- Passes the heat of six Peltier modules (475 W electrical) in a PCR instrument to moving air.
- Datum (mm): centre of the top face; x across, y rearward.
- Modules: 35 square, three by two at 36 pitch, greased on to the top face. They need even pressure.
- Clamping frame: eight M5 screws at x ±18 and ±52, y ±53.5, reaching 7.9 below the face, 975 N each. Half of that force returns through the modules, half through the frame's heels at y ±68.4.
- Deck plate: lies on the face and carries this part by M4 screws at x ±69.5, y ±61.
- Thermal cut-out: M3 screw in the middle of the front edge, 6 below the face.
- Air: front to back, 87 m³/h before losses, between duct walls at x ±78. The chassis floor lies 103.5 below the face.
- Quantity: 1,500 a year.

At 87 m³/h, 475 W warms the air by 475 / (0.0242 x 1.2 x 1,005) = 16 °C, and fin losses will raise that. The sink therefore needs much surface in a small space.

- It has 51 fins, 0.8 mm thick and 90 mm high, at 3 mm pitch: 51 x 2 x 0.09 x 0.14 = 1.3 m². The gaps are 41 times as deep as they are wide, too narrow for normal extrusion, so the fins are skived from solid aluminium 6063-T6.
- The fins run front to back with the air. They also stiffen the base between the two rows of clamping screws.
- Even without them, the 12 mm base bends little: (3,900 x 53.5 - 1,950 x 68.4 - 1,950 x 18) / (150.8 x 12² / 6) = 11 MPa at the middle.
- The base also has room for blind M5 threads, 10.3 mm deep, so none breaks through between the fins.
- The top face is ground flat, for even contact with the modules.
- At 102 mm in all, it clears the floor by 1.5 mm.

CAD program (build123d, mm):

```python
"""Heat sink. Its face lies on z = 0."""

from build123d import *

SHEET = 2
SINK, SINK_BASE, FIN, FIN_PITCH, FINS, FIN_H = (150.8, 140), 12, 0.8, 3, 51, 90
CLAW_X = [-52, -18, 18, 52]
CLAW_Y = 53.5
HIGH = Align.CENTER, Align.CENTER, Align.MAX


def grid(dx, dy, nx=2, ny=2, at=(0, 0)):
    return [(at[0] + (i - (nx - 1) / 2) * dx, at[1] + (j - (ny - 1) / 2) * dy) for i in range(nx) for j in range(ny)]


SINK_SCREWS = grid(139, 122)
RETAINER_SCREWS = [(x, s * CLAW_Y) for x in CLAW_X for s in (-1, 1)]


def level(z):
    return Plane.XY.offset(z)


def front_plane(y):
    return Plane.XZ.offset(-y)


def holes(plane, *sizes, depth=SHEET + 1):
    """Round holes both ways from a plane, as (diameter, places). Tapped holes have the thread's major diameter."""
    return [plane * Pos(p) * Cylinder(d / 2, 2 * depth, mode=Mode.PRIVATE) for d, places in sizes for p in places]


with BuildPart() as sink:
    Box(*SINK, SINK_BASE, align=HIGH)
    with Locations((0, 0, -SINK_BASE)), GridLocations(FIN_PITCH, 0, FINS, 1):
        Box(FIN, SINK[1], FIN_H, align=HIGH)
    add(holes(level(0), (4, SINK_SCREWS), depth=9) + holes(level(0), (5, RETAINER_SCREWS), depth=10.3), mode=Mode.SUBTRACT)
    add(holes(front_plane(-SINK[1] / 2), (3, [(0, -SINK_BASE / 2)]), depth=9), mode=Mode.SUBTRACT)  # for the cut-out

result = sink.part
```
